Please design the rear wall of the alternator's terminal box, which sits astride a steel barrel 820 mm across. All sizes are from the barrel's axis.

The box's side walls have their inner faces 297 mm to either side and run 6.5 mm past this wall. At the top they fold inward: the folds' undersides are 677 mm up and their tips 260 mm from the middle. The lid lies flat at 680 mm.

Two steel rails, 50.8 wide and 12.7 thick, end against the wall's inner face. Their tops are at 507 mm, their middles 200 mm to the near side and 190 mm to the far side. They put about 13 kg on this wall.

Three leads (70 V, 3 A) pass out through a grommet made for a 16 mm hole. They start at 540 mm, at the regulator on the near side wall. Quantity: 100 a year.

This wall closes the gap between barrel, side walls and lid, and holds one end of both rails. It is a flat plate, laser cut from 3.04 mm S235, because it is welded to the steel parts around it and then painted with them.

The lower edge is an arc of 410 mm radius that follows the barrel right out to the side walls, where it is 283 mm up, so the weld has metal on both sides. For this the plate's outline starts at 280 mm, before the barrel is cut out of it. From 295 mm, the arc would end 12 mm short of either side wall and leave a three-cornered opening 12 mm wide and 12 mm high at each lower corner.

The top edge is stepped. It stops at 677 mm under the folds of the side walls and rises to 680 mm between them, 1 mm clear of each tip, so the lid meets one level all round. The upper corners are cut off by 5 mm to pass the inside of the side walls' bends.

The 16 mm hole is 250 mm to the near side and 440 mm up. That is 39 mm from the side wall and about 90 mm under the regulator, so the leads stay short.

The part in FreeCAD (millimetres):

```python
"""Terminal box end drilled."""

import FreeCAD as App
import Part
from FreeCAD import Vector

SHEET = 3.04
X = Vector(1, 0, 0)
BARREL_D = 820
BOX_HALF, BOX_TOP = 300, 680
GROMMET, GROMMET_HOLE = (-250, 440), 16


def drill(shape, points, way, diameter, reach=10):
    """Holes through all that lies within reach of each point."""
    return shape.cut([Part.makeCylinder(diameter / 2, 2 * reach, p - way * reach, way) for p in points])


def both_sides(half):
    return half + [(-y, z) for y, z in half[::-1]]


def make_terminal_box_end():
    half = BOX_HALF - SHEET
    corners = both_sides([
        (half, 280),  # inside the barrel, so that the arc runs out to the side walls
        (half, BOX_TOP - 8),
        (half - 5, BOX_TOP - SHEET),
        (BOX_HALF - 41, BOX_TOP - SHEET),
        (BOX_HALF - 41, BOX_TOP),
    ])
    points = [Vector(-SHEET / 2, y, z) for y, z in corners]
    end = Part.Face(Part.makePolygon(points + points[:1])).extrude(X * SHEET)
    return drill(end, [Vector(0, 0, 0)], X, BARREL_D)


end = make_terminal_box_end()
end = drill(end, [Vector(0, *GROMMET)], X, GROMMET_HOLE)

result = end
Part.show(result)
```
